A nylon strut joins a palm band to a wrist motor on a worn device. It is too soft alone, and its leads lie open on the side that touches the hand. This part stiffens it and shuts them in.
- Datum: x across the hand, y toward it, z to the fingers. The finished surface is at y = 32.5 above z = −3 and at y = 36 below z = −38.
- M2 threads at (x, z): (−14.2, 27.8), (−23, 21), (−14.2, 8.2), (−23.6, −63), (0.2, −64), (0.2, −88.5), (−14.5, −94).
- Stay inside the strut: x −33.2 to −22 at z = −16, and −30.5 to −20.5 at z = −46. Top at z = 31.8. At the wrist, x up to 4 from z −60 to −92.5, and up to −10.2 just above and below that.
- Keep clear of the motor's two mounting arms. They lie flush in the strut at x −12 to 12, from z −50.3 to −54.3 and from −98.2 to −102.2.
- The leads' channel is 6.2 wide. Its middle runs through (x, z): (−17, 14.8), (−23.6, 4.4), (−27.3, −11), (−27, −30), (−25.3, −46), (−20.5, −55), (−14, −61). It ends in an open bay at x −18.5 to −2, z −66 to −87, where the leads part for their socket. Another lead enters the bay from x = 4 along z = −84, in a channel 3.4 wide. All of this must be covered.
- Nothing may stand proud toward the skin.
- The motor can stall at 1.1 N m about y. It then pushes along a link. With the thumb stretched out, that link's line passes about 94 mm from the motor's axis and 144 mm from the strut's upper end.
- 10 a year.

The strut needs stiffness in a thin layer. Aluminium is about 40 times as stiff as PA12, so a 2 mm sheet does the work without thickening the wrist. 5052-H32 takes the bends, and the sheet is cut flat, rounded along its edges on the skin's side, joggled on the brake and painted.

The joggle moves the surface 3.5 mm, from the palm's level to the wrist's, with inner radii of 2.5 mm. The outline follows the strut 0.4 mm inside its outer edge. Its narrowest place is about 7.7 mm, at the band's lower edge. The stalled motor's push has a longer lever there than at the motor, so the moment is 1.1 × 144 / 94 = 1.7 N m. Edgewise that gives 1,700 / (2 × 7.7² / 6) = 86 MPa. The rounded edges take 2% off the section's stiffness, which makes it 88 MPa, under half the sheet's yield of about 190 MPa.

The outline widens at the band, where three screws hold it, and again at the wrist, where four do. The seven holes are countersunk to 4.48 mm, so the heads lie flush against the hand.

The sheet's long edges lie bare against the wrist, where square ones could cut or chafe. So the whole outline is rounded to 0.5 mm on the skin's side, with a file and abrasive cloth while the sheet is still flat, and is tried with a radius gauge before painting. At 10 a year this is little handwork. The countersinks are only deburred, so the heads keep their seats. The program draws the sheet joggled, but leaves this rounding out.

The part in CadQuery (millimetres):

```python
"""Strut cover."""

import math
import cadquery as cq

M2_CLEAR = 2.4
M2_SUNK_D = 4.48
BAND_LOW, BAND_H = 4, 30
BAND_TOP = BAND_LOW + BAND_H
PALM_Y = 32.5  # the face that lies on the palm
STRUT_OUT = [(-34.5, BAND_LOW), (-33.5, -12), (-32.5, -28), (-30.5, -46), (-27.5, -63), (-23.5, -80)]
STRUT_BEND = (-3, -38)  # between these heights its hand's side leans in to the wrist
FRAME_Y = 30
FRAME_T = 6
BRACE_T, BRACE_BEND_R, BRACE_TOP = 2, 2.5, 31.5
BRACE = [(-26.5, BRACE_TOP), (-10.5, BRACE_TOP), (-10.5, 4.5), (-18, 4.5), (-21.4, 0), (-22.4, -16), (-22.2, -30), (-20.9, -47), (-17.5, -51),
         (-14, -52), (-10.6, -57), (-10.6, -60.4), (3.7, -60.4), (3.7, -92.1), (-10.6, -92.1), (-10.6, -97.8), (-18.2, -97.8),
         *[(x + 0.4, z) for x, z in reversed(STRUT_OUT[1:])], (-33.7, 0), (-26.5, 6)]
BRACE_SCREWS = [(-14.2, 27.8), (-23, 21), (-14.2, 8.2), (-23.6, -63), (0.2, -64), (0.2, -88.5), (-14.5, -94)]

WRIST_Y = FRAME_Y + FRAME_T
LAYER_LOW = min(z for _, z in BRACE) - 1  # the bent layer runs on past the outline

# the two bends' centres in y and z, and the lean of the run between them
PALM_BEND = (PALM_Y + BRACE_BEND_R, STRUT_BEND[0])
WRIST_BEND = (WRIST_Y - BRACE_BEND_R - BRACE_T, STRUT_BEND[1])
BEND_DY, BEND_DZ = PALM_BEND[0] - WRIST_BEND[0], PALM_BEND[1] - WRIST_BEND[1]
LEAN = math.degrees(math.asin((2 * BRACE_BEND_R + BRACE_T) / math.hypot(BEND_DY, BEND_DZ)) - math.atan2(BEND_DY, BEND_DZ))
INNER_R, OUTER_R = BRACE_BEND_R, BRACE_BEND_R + BRACE_T


def polar(centre, length, degrees):
    return (centre[0] + length * math.cos(math.radians(degrees)), centre[1] + length * math.sin(math.radians(degrees)))


layer = (
    cq.Workplane("YZ")
    .moveTo(PALM_Y, BAND_TOP)
    .lineTo(PALM_Y, STRUT_BEND[0])
    .threePointArc(polar(PALM_BEND, INNER_R, 180 + LEAN / 2), polar(PALM_BEND, INNER_R, 180 + LEAN))
    .lineTo(*polar(WRIST_BEND, OUTER_R, LEAN))
    .threePointArc(polar(WRIST_BEND, OUTER_R, LEAN / 2), (WRIST_Y, STRUT_BEND[1]))
    .lineTo(WRIST_Y, LAYER_LOW)
    .lineTo(WRIST_Y - BRACE_T, LAYER_LOW)
    .lineTo(WRIST_Y - BRACE_T, STRUT_BEND[1])
    .threePointArc(polar(WRIST_BEND, INNER_R, LEAN / 2), polar(WRIST_BEND, INNER_R, LEAN))
    .lineTo(*polar(PALM_BEND, OUTER_R, 180 + LEAN))
    .threePointArc(polar(PALM_BEND, OUTER_R, 180 + LEAN / 2), (PALM_Y - BRACE_T, STRUT_BEND[0]))
    .lineTo(PALM_Y - BRACE_T, BAND_TOP)
    .close()
    .extrude(2 * WRIST_Y, both=True)
)

# drawn joggled, with square edges; the outline is rounded to 0.5 on the skin's side, before the bends and the paint
cover = cq.Workplane("XZ").polyline(BRACE).close().extrude(-2 * WRIST_Y).intersect(layer)

# the screws are sunk from the hand's side; on "ZX" a point is (z, x)
cover = (
    cover
    .copyWorkplane(cq.Workplane("ZX", origin=(0, PALM_Y, 0)))
    .pushPoints([(z, x) for x, z in BRACE_SCREWS if z > 0])
    .cskHole(M2_CLEAR, M2_SUNK_D, 90)
    .copyWorkplane(cq.Workplane("ZX", origin=(0, WRIST_Y, 0)))
    .pushPoints([(z, x) for x, z in BRACE_SCREWS if z < 0])
    .cskHole(M2_CLEAR, M2_SUNK_D, 90)
)

result = cover
```
